A foam-wrapped battery of 1 kg stands on the steel floor pan of a combat robot and must not slide to the left or to the rear. Design what stops it.

Zero is the rear face of a steel cross tube, at the level of the pan's top. The battery stands on a 1.5 mm mat, from 1.8 to 96.8 mm behind the tube. It is 113 mm wide and 45 mm high, with 12 mm corner radii. The pan is 0.91 mm thick and ends 100.8 mm behind the tube, whose underside is 7.2 mm above it. The tube stops the battery in front, the right rail stops it on the right, and a strap holds it down. Other electrics stand close on its left.

In a hit, take 100 N in either direction. The frame is welded steel, painted afterwards. We build one a year.

One strip can stop both directions if it runs along the battery's left side and turns round its rear corner. I cut it by laser from 1.21 mm S355 sheet, so that it welds to pan and tube, and give it a single bend of 2 mm inside radius.

The long leg starts at the tube, which supports its front end. Measured inside, it is 97 mm long and the return behind the battery 25 mm. At 30 mm high the strip overlaps the battery by 28.5 mm and leaves its top free for the strap.

The return is the weaker leg. If it stood alone, 100 N at 15.8 mm above the pan would give about 260 MPa at its foot, against 355 MPa, but about 460 MPa in the thinner pan under it, which would bend. So the corner has to carry it. The battery's middle is 56.5 mm from the corner, beyond the return, so in a hit the battery turns a little and presses mostly on the return's end, 25 mm from the corner. That gives 100 x 25 / (30 x 1.21² / 6), about 340 MPa at the bend, just under 355 MPa even without the foot's help. Its outer face ends 2.8 mm inside the pan's edge, which leaves a ledge for the weld.

In a hit the top edge and the return's end press into the foam round the cells, and a burr from the laser could cut through and short the battery. So both are deburred and rounded by 0.3 mm before the strip is welded in. The edges that are welded to pan and tube stay square.

The part in CadQuery (millimetres):

```python
"""Battery fence. Stands on the pan, from the cross tube along the battery's left side and round its rear corner.

z = 0 is the pan's top. x runs to the rear from the robot's front axle, so the tube's rear face, the brief's zero, is at x = MIDDLE_REAR = 130.175; y runs to the right from the robot's centre line.
"""

import cadquery as cq

TUBE_W = 19.05
MIDDLE_X = 120.65
MIDDLE_REAR = MIDDLE_X + TUBE_W / 2
CAP_T = 1.21
BATTERY_L = 95
BATTERY_W = 113
BATTERY_X, BATTERY_Y = 179.5, 55
BATTERY_REAR = BATTERY_X + BATTERY_L / 2
BATTERY_LEFT = BATTERY_Y - BATTERY_W / 2
FENCE_H, FENCE_RETURN, FENCE_BEND_R = 30, 25, 2  # along the battery's left side and round its rear corner
FENCE_EDGE_R = 0.3  # on the top edge and the return's end, which press into the battery's foam

fence = (
    cq.Workplane("XY")
    .moveTo(MIDDLE_REAR, BATTERY_LEFT - CAP_T)
    .lineTo(BATTERY_REAR - FENCE_BEND_R, BATTERY_LEFT - CAP_T)
    .tangentArcPoint((FENCE_BEND_R + CAP_T, FENCE_BEND_R + CAP_T))
    .lineTo(BATTERY_REAR + CAP_T, BATTERY_LEFT + FENCE_RETURN)
    .lineTo(BATTERY_REAR, BATTERY_LEFT + FENCE_RETURN)
    .lineTo(BATTERY_REAR, BATTERY_LEFT + FENCE_BEND_R)
    .tangentArcPoint((-FENCE_BEND_R, -FENCE_BEND_R))
    .lineTo(MIDDLE_REAR, BATTERY_LEFT)
    .close()
    .extrude(FENCE_H)
    .edges("(>Z exc <X) or (|Z and >Y)")  # the first top edge lies on the tube and stays square for the weld
    .fillet(FENCE_EDGE_R)
)

result = fence
```
